We need the shaft that joins a robot vacuum's wheel to its gearbox. Positions run outward from the middle plane of the tyre.

- Plastic wheel, moulded onto the shaft: from -9.5 to 5.1 mm. Its inboard face must be closed.
- Inner bush, 5.06 mm bore: from 5.3 to 7.8 mm.
- Output gear, plastic, 4.35 mm bore, 22.4 mm pitch diameter: from 12.0 to 18.2 mm. Something must stop it at 12.0.
- Outer bush, 4.06 mm bore: from 23.1 to 25.6 mm. The gearbox's outer face is at 26.5 mm.

The wheel goes on first. The shaft is then pushed outward through the inner bush, and the gear is pressed on from the other side. The wheel carries 19 N and the torque peaks at 0.8 N m when it jams. Floors may be wet. Yearly need: 120,000.

The order of assembly shapes this shaft. On a plain 5 mm rod, a knurl for the gear would stand above 5 mm and jam in the inner bush. So the shaft steps down: 5 mm through wheel and inner bush, 4.4 mm under the gear, 4 mm in the outer bush. The first step is also the gear's stop.

It is 33 mm long, from -7 to 26 mm. That leaves 2.5 mm of plastic over the inboard end, and the tip stays inside the gearbox's face.

A jam twists the 4.4 mm seat with 16 x 800 / (π x 4.4³) = 48 MPa. The gear's 76 N between the bushes and the overhung wheel's load add up to 55 MPa of bending. Together that is about 100 MPa, well under what 304 stainless yields at, and the steel doesn't rust on wet floors.

At this volume it is cut from wire and cold-formed, with no turning. Rolled knurls grip the wheel and the gear.

CAD program (FreeCAD, mm):

```python
"""Axle. Knurled where the wheel is moulded on and the output gear is pressed on; the knurls are not drawn.
z = 0 is the inboard end, 7 mm inboard of the tyre's middle plane, and +z points outward. AXLE_FROM and CASE_IN count from the robot's middle."""

import FreeCAD as App
import Part
from FreeCAD import Vector

THIN = 1.6
AXLE_D = 5.0
AXLE_FROM = 103.0
AXLE_L = 33.0
GEAR_SEAT_D = 4.4
JOURNAL_D = 4.0
CASE_IN = 120.3
LEVELS = ((0.3, 3.1), (3.5, 6.3), (6.7, 10.7))  # the three tiers of teeth above the case's floor


def spun(*profile):
    """A profile of (r, z) revolved about the z axis."""
    points = [Vector(r, 0, z) for r, z in profile]
    face = Part.Face(Part.makePolygon(points + points[:1]))
    return face.revolve(Vector(0, 0, 0), Vector(0, 0, 1), 360)


def pin_profile(diameter, length):
    r, point = diameter / 2, 0.08 * diameter
    return [(0, 0), (r - point, 0), (r, 1.75 * point), (r, length - point), (r - point, length), (0, length)]


GEAR_SEAT = [CASE_IN + THIN - AXLE_FROM + level for level in (0.1, LEVELS[1][1])]


def axle_profile():
    """Stepped down, so that the gear's knurl passes the inner bush and the gear stops on a shoulder."""
    (start, end), r, seat_r, tip_r = GEAR_SEAT, AXLE_D / 2, GEAR_SEAT_D / 2, JOURNAL_D / 2
    return [*pin_profile(AXLE_D, AXLE_L)[:3], (r, start - 0.1), (r - 0.1, start), (seat_r, start), (seat_r, end), (tip_r, end + 0.6), *pin_profile(JOURNAL_D, AXLE_L)[3:]]


result = spun(*axle_profile())
Part.show(result)
```
